- Job: carries both support arms of a worn lifting aid on a back rail, and slides along it for height.
- Datum: x right, y forward, z up, z = 0 at mid-height.
- Rail: back face at y = -13, 38 wide; flanks at 60° to it, 18 high; central slot 9 wide.
- Two arm links hinge on upright 12 mm pins, 76 long, at x = ±20.5, y = -40. Each knuckle is 43.5 high over its washers and 36 across flats. It swings from 62° back to 28° forward of straight out and must stop there, against a groove 19 high in its front. The groove leaves a core of 25 round the pin; it runs from the link's front face, 6 ahead of the pin's axis, to a radial face 152° round from the link's length.
- Two hand knobs, 24 across, with M8 studs at z = ±48, each on a bearing and disc springs 6.05 high and 21 across. Each clamps with 1,500 N. Their nuts carry 5 mm guide pins 10 and 20 from the stud, toward z = 0, which stand 9 out of the rail's back.
- Load: 92 N m per hinge; 161 N m of forward pitch and 321 N down in all.
- Worn indoors, in dust. 150 a year.

Two jaws above and below the knuckles hold each pin at both ends. Their gap is 44, which leaves 0.5 of end play. Each pin sits 16 deep in either jaw, so 92 N m becomes 1.5 kN at each end, about 8 MPa in the bore. It drops in from above onto a ledge, and a set screw from the rail's side locks it.

I cast the block in A356 by the lost-wax process, because its faces slope in several directions and the stop ribs can be cast in. Only seat, jaws, pockets and bores are machined.

The seat fits the 60° flanks without play and stands 0.2 off the rail's back, so the knobs wedge it tight before the back touches. The block is 132 high. That puts the lower knob 113 below the seat's top edge, where pitch asks 161 / 0.113 = 1,425 N of it. Knob pockets of 25.4 leave room round the bearings.

The part in CadQuery (millimetres):

```python
"""Spine block."""

from math import atan2, copysign, cos, radians, sin, tan
import cadquery as cq

RAIL_Y = -13
RAIL_HALF = 19
RAIL_HIGH = 18
FLANK_ANGLE = 60
SPINE_HALF = 66
JAW_GAP = 44
HINGE_X, HINGE_Y = 20.5, -40
KNOB_Z = 48
KNOB_Y = -33
KNOB_POCKET = 25.4
STUD_HOLE = 8.5
JAW = [(15, -57, 22), (15, -58, 23), (15, -58, 29), (38, -43, 22), (38, -44, 23), (38, -44, 27), (29, -40, 46), (15, -19, 66), (38, 0, 22), (38, 0, 34), (20, 0, 66)]
WEB, JAW_STOCK = [(28, -19), (38, -7), (38, 0)], 1
JAW_BOSS_D, JAW_BOSS_H, JAW_LEAD = 32, 7, 1
SPOT_D = 9.525
SPINE_SEAT = (0, 0.2)
SPINE_WING_ENDS = [(65, 53, 70), (-65, -53, -70)]
GUIDE_PIN = (5, 20)
GUIDE_AT = (10, 20)
GUIDE_HOLE = (GUIDE_PIN[0] + 0.3, 11)
PIN_D = 12
PIN_OVER = 0.025
PIN_NECK = 10
PIN_SEAT_Z = -37
LOCK_D = 6
LOCK_Z = 29
PIN_SEAT = PIN_D + PIN_OVER
KNOB_BEARING, KNOB_DISC = (21, 4), (8.2, 20, 2 * 0.9, 2.05)  # AXK 0821 with its washers; DIN 2093: bore, outside, thickness and fitted height of the pair (2.35 free)
KNOB_SEAT_Y = KNOB_Y + KNOB_BEARING[1] + KNOB_DISC[3]
LINK_ROOT = (23, -12, 6)
STOP_GROOVE_R = 12.5
STOP_RIB_H = 17.5
STOP_PLAY = 0.5
SPINE_RANGE = (-62, 28)
SIDES = (1, -1)


def both_sides(points):
    return sorted({(side * x, *rest) for x, *rest in points for side in SIDES})


def faceted(corners):
    """The convex solid that spans the corners."""
    points = [cq.Vector(*corner) for corner in corners]
    count = len(points)
    flats = {}
    for i in range(count):
        for j in range(i + 1, count):
            for k in range(j + 1, count):
                normal = (points[j] - points[i]).cross(points[k] - points[i])
                if normal.Length < 1e-9:
                    continue
                normal = normal.normalized()
                heights = [(p - points[i]).dot(normal) for p in points]
                if min(heights) > -1e-6 or max(heights) < 1e-6:
                    flats[tuple(n for n, h in enumerate(heights) if abs(h) < 1e-6)] = normal

    faces = []
    for flat, normal in flats.items():
        rim = [points[n] for n in flat]
        middle = sum(rim, cq.Vector(0, 0, 0)) * (1 / len(rim))
        across = (rim[0] - middle).normalized()
        up = normal.cross(across)
        rim.sort(key=lambda p: atan2((p - middle).dot(up), (p - middle).dot(across)))
        faces.append(cq.Face.makeFromWires(cq.Wire.makePolygon(rim, close=True)))
    return cq.Workplane(obj=cq.Solid.makeSolid(cq.Shell.makeShell(faces)))


def seat_half(y, play):
    return RAIL_HALF + play + (y - RAIL_Y) / tan(radians(FLANK_ANGLE))


def rail_seat(play, gap):
    """The room for the rail under a piece that saddles it."""
    right = [(seat_half(y, play), y) for y in (RAIL_Y - gap, RAIL_Y + RAIL_HIGH)]
    return cq.Workplane("XY").polyline(right + [(-x, y) for x, y in right[::-1]]).close().extrude(100, both=True)


def wing_end(root, tip, end):  # the wings end blunt
    return cq.Workplane("YZ").polyline([(RAIL_Y, root), (0, tip), (0, end), (RAIL_Y, end)]).close().extrude(50, both=True)


def knob_seat(z):
    """The knob's pocket, its stud's hole, and the holes for the nut's guide pins, which lie toward z = 0."""
    plane = cq.Workplane("XZ", origin=(0, KNOB_SEAT_Y, z))
    seat = plane.circle(KNOB_POCKET / 2).extrude(40).union(plane.circle(STUD_HOLE / 2).extrude(-40))
    r, deep = GUIDE_HOLE[0] / 2, GUIDE_HOLE[1]
    for off in GUIDE_AT:
        guide = (
            cq.Workplane("XY", origin=(0, RAIL_Y, z - copysign(off, z)))
            .polyline([(0, 1), (r, 1), (r, -deep), (0, -deep - r / tan(radians(59)))])
            .close()
            .revolve(360, (0, 0), (0, 1))
        )
        seat = seat.union(guide)
    return seat


def stop_rib():
    """On the web, before the right knuckle: the link's root meets its slanted face, the groove's end its inner flank."""
    turn = radians(SPINE_RANGE[1])
    near_x, near_y = HINGE_X - LINK_ROOT[2] * sin(turn), HINGE_Y + LINK_ROOT[2] * cos(turn)
    x, y = WEB[1]
    groove = cq.Workplane("XY").center(HINGE_X, HINGE_Y).circle(STOP_GROOVE_R + STOP_PLAY).extrude(STOP_RIB_H, both=True)
    return (
        cq.Workplane("XY")
        .polyline([(HINGE_X, near_y + (HINGE_X - near_x) * tan(turn)), (x, near_y + (x - near_x) * tan(turn)), (x, y), (HINGE_X, y)])
        .close()
        .extrude(STOP_RIB_H / 2, both=True)
        .cut(groove)
    )


def spine_block_body(seat=SPINE_SEAT):
    """As cast, without its machining stock."""
    jaw = faceted(both_sides(JAW))
    for side in SIDES:  # a boss round each hinge pin; its lower edge leads the knuckle in
        boss = (
            cq.Workplane("XY", origin=(side * HINGE_X, HINGE_Y, JAW_GAP / 2))
            .circle(JAW_BOSS_D / 2)
            .extrude(JAW_BOSS_H)
            .edges("%CIRCLE")
            .chamfer(JAW_LEAD)
        )
        jaw = jaw.union(boss)

    web = cq.Workplane("XY").polyline(WEB + [(-x, y) for x, y in WEB[::-1]]).close().extrude(JAW_GAP / 2, both=True)
    for side in SIDES:  # beside the web the jaws stay as cast
        stock = cq.Workplane("XY").box(2 * WEB[1][0], -WEB[0][1], JAW_STOCK)
        web = web.union(stock.translate((0, WEB[0][1] / 2, side * (JAW_GAP - JAW_STOCK) / 2)))

    rib = stop_rib()
    body = web.union(jaw).union(jaw.mirror("XY")).union(rib).union(rib.mirror("YZ"))
    for ends in SPINE_WING_ENDS:
        body = body.cut(wing_end(*ends))
    return body.cut(rail_seat(*seat))


block = spine_block_body().cut(knob_seat(KNOB_Z)).cut(knob_seat(-KNOB_Z))
for x in (HINGE_X, -HINGE_X):
    # the hinge pin drops in from above and stands on a ledge in the lower jaw
    neck = cq.Workplane("XY", origin=(x, HINGE_Y, -SPINE_HALF)).circle(PIN_NECK / 2).extrude(SPINE_HALF + PIN_SEAT_Z)
    pin = cq.Workplane("XY", origin=(x, HINGE_Y, PIN_SEAT_Z - 1)).circle(PIN_SEAT / 2).extrude(SPINE_HALF - PIN_SEAT_Z + 1)
    block = block.cut(neck).cut(pin)
    # lock screw, from the rail's side
    lock = cq.Workplane("XZ", origin=(x, RAIL_Y, LOCK_Z))
    block = block.cut(lock.circle(LOCK_D / 2).extrude(RAIL_Y - HINGE_Y)).cut(lock.circle(SPOT_D / 2).extrude(-20))

result = block
```
